This part carries a desk vacuum's conical dust mesh (0.3 mm polyester) round the fan, and joins head to dust cup. Datum: centre of its top face, against the motor deck; z up, angles from x.

- Deck: openings 8.3 wide at 30°, 150° and 270°, outer face at radius 29.8, with a catch edge at z = 10. It must pull off by hand for rinsing. A skirt, radius 36.7 to 38, hangs to z = -2.5.
- Fan: 36 across, blades down to z = -5, chamber mouth of radius 25.8.
- Cup: 16 mm inlet tube ending at z = -9. Sealing cone of radius 38.65 at z = -17, widening upward at 30° to the axis. A shelf of bore radius 39.3, its top edge at z = -9.6, runs round the wall, whose own radius is 40.2 just above it and 40.4 at the mouth. Three slots in the shelf, radius 40.1, floor at z = -13.2, from 8.8° to 43.3° and every 120°. Hooks of bore radius 39.4 cover each slot's first 14° above z = -10.4, their undersides falling at 45° to z = -11.1 at the wall. Ribs at 7.7°, crest radius 39.7, reach z = -1.6 and should hold the 20° turn to 0.3 N m.

No 12 mm finger may reach the fan from below. 200,000 a year.

Springs, seal and guard in one piece call for a tough plastic, so this is an ABS injection moulding.

The mesh lies on a cone from radius 28.8 to 37.7, behind twelve windows with 2.8 mm bars. A lip at radius 25.8 turns the thrown crumbs down before they reach it.

Under the blades, at a gap of 1.2 mm, sits a plate of radius 19 on six spokes. It keeps air from circling back. A bar across its 16 mm eye leaves openings 7.4 mm deep, and the ring round the plate is 6.7 mm wide, both too narrow for the finger. How far a tapered fingertip gets in must be tested.

Three hooks, 1.4 mm thick, carry 0.7 mm barbs sloped at 28°, so that a straight pull frees them. Bending by the full barb strains them 1.5 × 1.4 × 0.7 / 10² = 1.5 %.

Three lugs lock in the cup, and a conical lip at the foot seals. The click comes from three tongues 9 mm tall and 1 mm thick. The ribs push them in by 0.5 mm, at about 1 % strain.

The part in build123d (millimetres):

```python
"""Filter frame."""

from math import cos, degrees, radians, sin, tan
from build123d import *

BRISTLE_OUT = 3
CUP_H = 22
CUP_Z = BRISTLE_OUT
DECK_Z = CUP_Z + CUP_H
THIN = 1.2  # inner walls
RIB = 1.0
DRAFT = 1.0
BORE_DRAFT = 0.6  # bores, bosses and ribs
PLAY = 0.1
FIT = 0.15  # a side, where one moulding sits in another
LEAD_IN = 0.3
CUP_R = 41.6
CUP_DRAFT = 1.5
CUP_LIP = 1.2  # wall above the shelf
SHELF_W = 0.75
SEAT_Z, SEAT_ANGLE, SEAT_FOOT = 6, 30, 5  # cone on which the filter's lip seals all round
INLET_D = 16
INLET_H = 13
LUGS, LUG_AT, TWIST = 3, 16, 20
LUG_Z = 10
LUG_W = 10
LUG_H = 1.7
LUG_NOSE = (4, 1.15)
LOCK_PLAY = 0.2
TONGUE_W, TONGUE_H, TONGUE_KNEE, TONGUE_GAP = 8, 9, 2.2, 0.2  # a detent spring behind each lug; its tip stands off the cup's wall
FRAME_IN_R, FRAME_TOP_R, FRAME_T = 25.8, 30, 1.4
CONE_TOP_R, CONE_FOOT_R, CONE_FOOT_Z = 28.8, 37.7, -12.3  # the face that carries the mesh
GUIDE_H = 4.2  # lip that turns the dirt downward
WINDOWS, WINDOW_R, WINDOW_BAR = 12, 36.5, 2.8
HOOKS, HOOK_AT, HOOK_X = 3, 30, 29.7
HOOK_W, HOOK_T, HOOK_H = 8, 1.4, 10
BARB, BARB_H, BARB_SLOPE = 0.7, 2.2, 28  # the three let go at a pull of 35 to 60 N; tilted, the filter comes off for rinsing
SHROUD_R, SHROUD_GAP, INLET_GAP = 19, 1.2, 0.3  # plate under the blades: it keeps air from circling back, and fingers out
SPOKES, SPOKE_H = 6, 3
BELL_H = 4
BAND_R = 42.5
FAN_H = 8
FAN_CLEAR = 1
FAN_Z = DECK_Z + BELL_H - FAN_CLEAR
FRAME_LUG = LUG_Z - CUP_H  # the lugs' tips, seen from the top of the filter frame
FRAME_RIM_TOP, FRAME_FOOT = FRAME_LUG + LUG_H, SEAT_FOOT - CUP_H
SHROUD_TOP, SHROUD_FOOT = FAN_Z - FAN_H - SHROUD_GAP - DECK_Z, INLET_H + INLET_GAP - CUP_H


def lean(height, angle=DRAFT):
    return height * tan(radians(angle))


def polar(radius, angle):
    return radius * cos(radians(angle)), radius * sin(radians(angle))


def cup_r(z):
    """The cup's outer radius at a height over its underside."""
    return CUP_R - lean(CUP_H - z, CUP_DRAFT)


def bore_r(z):
    """Its inner radius above the shelf and in the slots."""
    return cup_r(z) - CUP_LIP


def seat_r(z):
    """The radius of its seat."""
    return bore_r(SEAT_Z) - SHELF_W - lean(SEAT_Z - z, SEAT_ANGLE)


LUG_R = bore_r(LUG_Z) - FIT
FRAME_R = bore_r(LUG_Z) - SHELF_W - LOCK_PLAY
LUG_ARC = degrees(LUG_W / LUG_R)
TONGUE_TIP_R = bore_r(LUG_Z + LUG_H + TONGUE_H) - TONGUE_GAP


def outline(plane, *corners):
    """A sketch through the corners (u, v), rounded where a third number gives a radius."""
    with BuildSketch(plane) as sketch:
        Polygon(*[corner[:2] for corner in corners], align=None)
        for u, v, radius in (corner for corner in corners if len(corner) == 3):
            fillet(sketch.vertices().sort_by_distance((u, v, 0))[0], radius)
    return sketch.sketch


def block(length, width, start, end, draft=BORE_DRAFT, radius=0, at=(0, 0)):
    """A drafted block along z: length x width at start, and smaller toward end (larger, if the draft is negative)."""
    with BuildPart() as solid:
        for z, less in ((start, 0), (end, lean(abs(end - start), draft))):
            with BuildSketch(Plane.XY.offset(z)), Locations(at):
                if radius:
                    RectangleRounded(length - 2 * less, width - 2 * less, radius - less)
                else:
                    Rectangle(length - 2 * less, width - 2 * less)
        loft(ruled=True)
    return solid.part


def tongue(thicker=0):
    """The detent's spring: upright where it passes the cup's hooks, then leaning out toward the wall."""
    back = (FRAME_R, FRAME_RIM_TOP), (FRAME_R + lean(TONGUE_KNEE, BORE_DRAFT), FRAME_RIM_TOP + TONGUE_KNEE), (TONGUE_TIP_R, FRAME_RIM_TOP + TONGUE_H)
    with BuildPart() as leaf:
        revolve(outline(Plane.XZ.rotated((0, 0, -TWIST / 2)), *[(r + thicker, z) for r, z in back], *[(r - RIB, z) for r, z in back[::-1]]), Axis.Z, TWIST)
        add(block(TONGUE_W, TONGUE_W, FRAME_RIM_TOP + TONGUE_H, FRAME_RIM_TOP, -BORE_DRAFT, at=(FRAME_R, 0)), mode=Mode.INTERSECT)
    return leaf.part


with BuildPart() as window:
    half = 180 / WINDOWS
    for z, wider in ((0, 0), (FRAME_FOOT, lean(-FRAME_FOOT, BORE_DRAFT))):
        with BuildSketch(Plane.XY.offset(z)):
            Polygon((0, 0), polar(BAND_R, -half), polar(BAND_R, half), align=None)
            offset(amount=wider - WINDOW_BAR / 2, kind=Kind.INTERSECTION)
            Circle(WINDOW_R + wider, mode=Mode.INTERSECT)
            Rectangle(2 * (HOOK_X - wider), BAND_R, mode=Mode.SUBTRACT)
    loft(ruled=True)
with BuildPart() as hook:
    root, crest, tip = HOOK_X + lean(HOOK_H, BORE_DRAFT), HOOK_H + lean(BARB, BARB_SLOPE), HOOK_H + BARB_H
    extrude(outline(Plane.XZ, (HOOK_X - HOOK_T, 0), (HOOK_X, 0), (root, HOOK_H), (root + BARB, crest), (root + BARB, crest + LEAD_IN),
                    (HOOK_X - PLAY, tip), (HOOK_X - HOOK_T + lean(tip, BORE_DRAFT), tip)), HOOK_W, both=True)
    add(block(HOOK_W, HOOK_W, 0, tip, at=(HOOK_X, 0)), mode=Mode.INTERSECT)
neck_r = INLET_D / 2
with BuildPart() as blades:
    with PolarLocations(0, SPOKES // 2, HOOK_AT + 180 / WINDOWS, 180):
        add(block(2 * FRAME_TOP_R, THIN, SHROUD_FOOT, 0, -BORE_DRAFT))
with BuildPart() as spokes:
    revolve(outline(Plane.XZ, (neck_r + THIN / 2, SHROUD_TOP), (SHROUD_R + 1, SHROUD_TOP), (FRAME_IN_R + 0.4, PLAY - GUIDE_H), (FRAME_IN_R + 0.4, -1),
                    (CONE_TOP_R - 0.6, -1), (CONE_TOP_R - 0.8, -GUIDE_H - SPOKE_H + 0.8), (SHROUD_R + 2, SHROUD_TOP - SPOKE_H),
                    (neck_r + THIN / 2, SHROUD_FOOT + PLAY)), Axis.Z)
    add(blades.part, mode=Mode.INTERSECT)
with BuildPart() as shroud:
    revolve(outline(Plane.XZ, (neck_r, SHROUD_TOP), (SHROUD_R, SHROUD_TOP), (SHROUD_R - PLAY, SHROUD_TOP - THIN), (neck_r + THIN + PLAY, SHROUD_TOP - THIN, 0.5),
                    (neck_r + THIN, SHROUD_FOOT), (neck_r + PLAY, SHROUD_FOOT)), Axis.Z)
    add(spokes.part)
    add(block(INLET_D + THIN, THIN, SHROUD_FOOT, SHROUD_TOP, -BORE_DRAFT))  # finger guard across the eye
with BuildPart() as lug:  # sloped like the hook above it, and underneath so that it finds the cup's mouth
    reach, (nose_l, nose_h) = LUG_R - FRAME_R, LUG_NOSE
    revolve(outline(Plane.XZ.rotated((0, 0, -LUG_ARC / 2)), (FRAME_R - RIB / 2, FRAME_LUG - reach - RIB / 2), (LUG_R, FRAME_LUG), (LUG_R, FRAME_RIM_TOP - reach),
                    (FRAME_R, FRAME_RIM_TOP), (FRAME_R - RIB / 2, FRAME_RIM_TOP)), Axis.Z, LUG_ARC)
    extrude(outline(Plane.YZ, (-LUG_W / 2, FRAME_RIM_TOP - nose_h), (nose_l - LUG_W / 2, FRAME_RIM_TOP), (-LUG_W / 2, FRAME_RIM_TOP + 1)), BAND_R, mode=Mode.SUBTRACT)
lip_z = SEAT_Z - lean(LOCK_PLAY, 90 - SEAT_ANGLE)  # where the lip's cone begins
with BuildPart() as frame:
    revolve(outline(Plane.XZ, (FRAME_IN_R, 0), (FRAME_TOP_R, 0), (CONE_FOOT_R + 0.3, FRAME_RIM_TOP), (FRAME_R, FRAME_RIM_TOP), (FRAME_R, FRAME_LUG),
                    (seat_r(lip_z), lip_z - CUP_H), (seat_r(SEAT_FOOT), FRAME_FOOT), (CONE_FOOT_R + PLAY, FRAME_FOOT), (CONE_FOOT_R, CONE_FOOT_Z),
                    (CONE_TOP_R, -FRAME_T), (FRAME_IN_R + THIN, -FRAME_T), (FRAME_IN_R + THIN - PLAY, -GUIDE_H), (FRAME_IN_R - PLAY, -GUIDE_H)), Axis.Z)
    with PolarLocations(0, WINDOWS, HOOK_AT):
        add(window.part, mode=Mode.SUBTRACT)
    with PolarLocations(0, HOOKS, HOOK_AT):
        add(hook.part)
    with PolarLocations(0, LUGS, LUG_AT):
        add(lug.part)
    with PolarLocations(0, LUGS):
        add(tongue())
    add(shroud.part)

result = frame.part
```
